- Carries the push of a hand-turned cam to a pad that locks a tool holder.
- Datum: the cam's axis; the piston slides at right angles to it.
- Cam: hard round track, 31.5 across and 17 wide, its surface 14.65 to 16.85 from the axis.
- Guide: 12 H6 bore from 23.5 to 31.1. Inside 23.5 the bore is 16 mm.
- Return spring: 14.2 outside, 12.6 inside, standing on the step at 23.5. It needs 5.0 mm of room with the piston drawn out until its inner end is 17 from the axis.
- Pad: its back belongs at 31.3 with the piston at rest. It is held by an M5 screw that reaches 8.8 mm in.
- Load 2.7 kN, at worst 7.3, with sideways rubbing from the cam.
- Goes in from inside a 34 mm bore and must not fall out.
- Greased; 6,000 a year.

The length follows from the two ends: 31.3 − 14.65 = 16.65 mm, short enough to turn into its bore from inside the 34 mm one.

The cam touches the flat end along a line. At 7.3 kN that is about 1,250 MPa, so I use 16MnCr5, case hardened and ground, with the thread plugged to keep it soft.

The shank is 11.99, for 0.01 to 0.03 mm of play, because the guide is short and more would let the piston tilt. A 15.8 mm head, 1.5 thick, gives the spring its seat, leaves it exactly 5.0 mm when drawn out, and cannot pass the guide. The end face is only 11 across and the rim slopes back 0.5, so the cam presses over the shank and never on the thin rim.

A relief 0.4 deep behind the head lets the grinding wheel run out. The M5 thread is 10.5 deep, and nearly 3 mm of steel remain between the drill point and the cam.

The part in build123d (millimetres):

```python
"""Piston, standing on its cam end: z = 0 is that end, 14.65 from the cam's axis at rest, and z points out to the pad."""

from math import radians, tan
from build123d import *

EDGE = 0.5
POINT = 118  # drill point
CORE = 54
DOVE_DEPTH = 9.8
FACE = CORE / 2 + DOVE_DEPTH
GUIDE_D = 12
UNDERCUT_W, UNDERCUT_DEPTH, UNDERCUT_R = 2, 0.4, 0.5  # grinding relief behind the head: width, depth and corner radius
TRACK_D = 31.5
THROW = 1.1
PAD_T, PAD_SUNK = 5, 0.5  # thickness, and depth under the face at the cam's heel
SCREW_M = 5
HEEL = TRACK_D / 2 - THROW
PISTON_L = FACE - PAD_SUNK - PAD_T - HEEL
PISTON_D, PISTON_HEAD_D, PISTON_HEAD_H = GUIDE_D - 0.01, 15.8, 1.5  # ground to its honed bore
PISTON_FACE_D = 11  # the cam bears over the shank, and the rim takes only the spring
PISTON_TAP, PISTON_DRILL, PISTON_EDGE = 10.5, 12.5, 0.3
TAP_DRILL = {5: 4.2, 8: 6.8, 14: 12.5, 20: 18.5}


def tapped_hole(m, thread, drilled):
    """The room of a blind tapped hole, from z = 0 down."""
    r, core = m / 2, TAP_DRILL[m] / 2
    with BuildPart(mode=Mode.PRIVATE) as hole:
        with BuildSketch(Plane.XZ):
            Polygon((0, 0), (0, -drilled - core / tan(radians(POINT / 2))), (core, -drilled), (core, -thread),
                    (r, -thread), (r, -EDGE), (r + EDGE, 0), align=None)
        revolve(axis=Axis.Z)
    return hole.part


r, head = PISTON_D / 2, PISTON_HEAD_D / 2
screw_hole = Pos(Z=PISTON_L) * tapped_hole(SCREW_M, PISTON_TAP, PISTON_DRILL)
with BuildPart() as piston:
    with BuildSketch(Plane.XZ):
        Polygon((0, 0), (PISTON_FACE_D / 2, 0), (head, EDGE), (head, PISTON_HEAD_H), (r, PISTON_HEAD_H),
                (r, PISTON_L - PISTON_EDGE), (r - PISTON_EDGE, PISTON_L), (0, PISTON_L), align=None)
        with Locations((r - UNDERCUT_DEPTH, PISTON_HEAD_H)):
            RectangleRounded(head, UNDERCUT_W, UNDERCUT_R, align=Align.MIN, mode=Mode.SUBTRACT)
    revolve(axis=Axis.Z)
    add(screw_hole, mode=Mode.SUBTRACT)

result = piston.part
```
